The robot's base has an opening in its top plate, through which a flat power cable of about 10 x 20 mm and a 7 mm bus cable rise to the lift module above. Close the opening, and let these two cables through without chafing.

Take the opening's centre on the plate's upper face as datum. It measures 202 fore and aft and 274 across. M4 threads wait at 110 ahead and behind, 146 to each side. The module's steelwork sits right over it. A cross wall, from 48 to 54 ahead of the centre, comes down to 5 mm above the plate, and the cables must rise in front of it. Behind the wall, a bearer on each side, from 140 outward, hangs as low. The module's bottom plate lies on the same surface, with its edge 129 ahead and 170 to each side.

Indoor dust, no load beyond a hand's push. 25 a year.

Only 5 mm are free under the cross wall, so the hatch is a flat 3 mm plate of S235, laser-cut and powder-coated, with nothing standing up where the wall passes. The four M4 screws are countersunk, as the rear two lie under the bearers and go in before the module is set down; their heads need 2.5 mm of depth, which 3 mm gives.

It measures 242 x 314 and laps the opening by 20 all round. That puts the screw holes 11 mm from its edges, and leaves 8 mm to the module's bottom plate in front and 13 at each side.

The cables get two separate holes of 40 mm for rubber grommets, 78 ahead of the centre and 40 to each side. A grommet's 47 mm lip then starts 54.5 ahead, just in front of the wall, and its 34 mm bore passes the flat cable. In front, the opening's edge squeezes the lower lip by 0.5 mm, which rubber takes. A steel plate this thin holds the grommets and stays flat between its corner screws.

The model, in CadQuery:

```python
"""Hatch. x points forward, y left and z up; the origin lies level with the top plate's upper face, 286 ahead of the opening's centre."""

import cadquery as cq

SIDES = (-1, 1)  # right, left
CLEAR = {3: 3.4, 4: 4.5, 5: 5.5, 6: 6.6, 8: 9, 10: 11, 12: 13.5, 16: 17.5}  # ISO 273, medium


def both(*values):
    return [sign * value for value in values for sign in SIDES]


def grid(us, vs):
    return [(u, v) for u in us for v in vs]


HATCH_X = -286
HATCH_SIZE = (242, 314, 3)
HATCH_HOLES, HATCH_WAYS = grid((HATCH_X - 110, HATCH_X + 110), both(146)), grid((HATCH_X + 78,), both(40))
GROMMET_HOLE = 40


def countersink(body, points, thread):
    return body.pushPoints(points).cskHole(CLEAR[thread], 2 * 1.12 * thread, 90)  # ISO 10642


hatch = (
    cq.Workplane("XY", origin=(HATCH_X, 0, 0))
    .box(*HATCH_SIZE, centered=(True, True, False))
    .edges("|Z")
    .fillet(12)
    .faces(">Z")
    .workplane(origin=(0, 0, 0))
    .pushPoints(HATCH_WAYS)
    .hole(GROMMET_HOLE)
)
hatch = countersink(hatch, HATCH_HOLES, 4)

result = hatch
```
